One short side of a rectangular frame for a lift-out carbon filter, 468 × 735 mm outside and 221 mm high. Datum: the frame's outer face and lower face.
- Contents: a carbon bed between two screens of 461 × 728 mm, 155 mm high in all. Stiffeners stand 20 mm beyond each screen and end 15 mm from the long sides' outer faces. Above the upper ones, a 12.7 mm lifting bar fits under the long sides' top edge.
- Foam gaskets, 12 mm wide and 0.3 mm in from the outer face, must stop at 7 mm thick: one below, two above.
- The next filter's spigot comes down 17 mm inside the outer face.
- A blocked inlet presses the stack down with 4 kN round the frame; the filled filter weighs 32 kg.
- Corners are square and must seal; all four sides match there. Outside, each is lapped by a glued angle 0.61 mm thick and 212 mm high, which must not stand out past the outer face.
- 1200 a year.

Gasket seat, squeeze stop and screen ledges all run the full length, so one aluminium extrusion gives them together. At 1200 pieces of 468 mm, some 560 m a year, the die pays. Each end is sawn to a 45 degree mitre.

The wall is 2 mm thick, and stands 1 mm behind the outer face to take the corner angles. Top and bottom lands are 20 mm wide and 3 mm thick, each with a 2 mm rib 14 mm in from the outer face. The rib is 7 mm high below for one gasket and 14 mm above for two. It clears the foam by 1.7 mm and the next spigot by 1 mm. Spread over 2.29 m of rib, 4 kN is 1.8 N/mm. Acting 13 mm from the wall's middle, it bends the wall to about 35 MPa.

Ledges 10 mm deep hold the screens 24 mm above the lower face and 42 mm below the upper one. On the long sides the lower stiffeners then clear the land by 1 mm, and the lifting bar fits.

The part in FreeCAD (millimetres):

```python
"""Gas side rail."""

import math

import FreeCAD as App
import Part
from FreeCAD import Vector

GAP = 7  # a gasket, squeezed by 30%
CELL_L = 468
GAS_H = 221
LIP, LIP_H = 1, 4.2
RAIL_WALL, LEDGE, RAIL_R = 2, 10, 0.4
LAND, LAND_T = 20, 3
STOP_INSET = 14  # a rib inside each gasket stops its squeeze, and carries the 4 kN that full suction puts on a stack
GAS_STOPS = (GAP, 2 * GAP)
RAIL_IN = LIP + RAIL_WALL
GAS_SEATS = (24, 42)


def profile(corners):
    """Draws a square-cornered outline as a face on the YZ plane; a corner is (y, z) or (y, z, radius)."""
    points = [Vector(0, y, z) for y, z, *_ in corners]
    edges = []
    first = last = None
    for i, (y, z, *radius) in enumerate(corners):
        start = end = points[i]
        if radius:
            back = (points[i - 1] - points[i]).normalize()
            ahead = (points[(i + 1) % len(points)] - points[i]).normalize()
            start = points[i] + back * radius[0]
            end = points[i] + ahead * radius[0]
            middle = points[i] + (back + ahead) * (radius[0] * (1 - math.sqrt(0.5)))
        if last is None:
            first = start
        else:
            edges.append(Part.LineSegment(last, start).toShape())
        if radius:
            edges.append(Part.Arc(start, middle, end).toShape())
        last = end
    edges.append(Part.LineSegment(last, first).toShape())
    return Part.Face(Part.Wire(edges))


def rail_half(ledge_z, stop_h):
    """One edge of the section: a lip, the gasket's land with its stop rib, and an inner ledge."""
    inside = STOP_INSET + RAIL_WALL
    proud = [(STOP_INSET, 0), (STOP_INSET, -stop_h), (inside, -stop_h), (inside, 0), (LAND, 0)]
    land = [(LIP, LIP_H), (0, LIP_H), (0, 0), *proud, (LAND, LAND_T), (RAIL_IN, LAND_T)]
    ledge = [(RAIL_IN, ledge_z - RAIL_WALL), (RAIL_IN + LEDGE, ledge_z - RAIL_WALL), (RAIL_IN + LEDGE, ledge_z)]
    return [(*corner, RAIL_R) for corner in land + ledge] + [(RAIL_IN, ledge_z)]


def rail_section(height, seats, stops):
    """The extruded frame of a cell."""
    lower, upper = map(rail_half, seats, stops)
    return lower + [(y, height - z, *radius) for y, z, *radius in reversed(upper)]


length = CELL_L
height = GAS_H
seats = GAS_SEATS
stops = GAS_STOPS

rail = profile(rail_section(height, seats, stops))
rail.translate(Vector(-length / 2, 0, 0))
rail = rail.extrude(Vector(length, 0, 0))

# both ends are mitred at 45 degrees
depth = 2 * LAND
mitre = Part.Face(Part.makePolygon([
    Vector(-length / 2, 0, -2 * height),
    Vector(length / 2, 0, -2 * height),
    Vector(length / 2 - depth, depth, -2 * height),
    Vector(-length / 2 + depth, depth, -2 * height),
    Vector(-length / 2, 0, -2 * height),
])).extrude(Vector(0, 0, 4 * height))

result = rail.common(mitre)
Part.show(result)
```
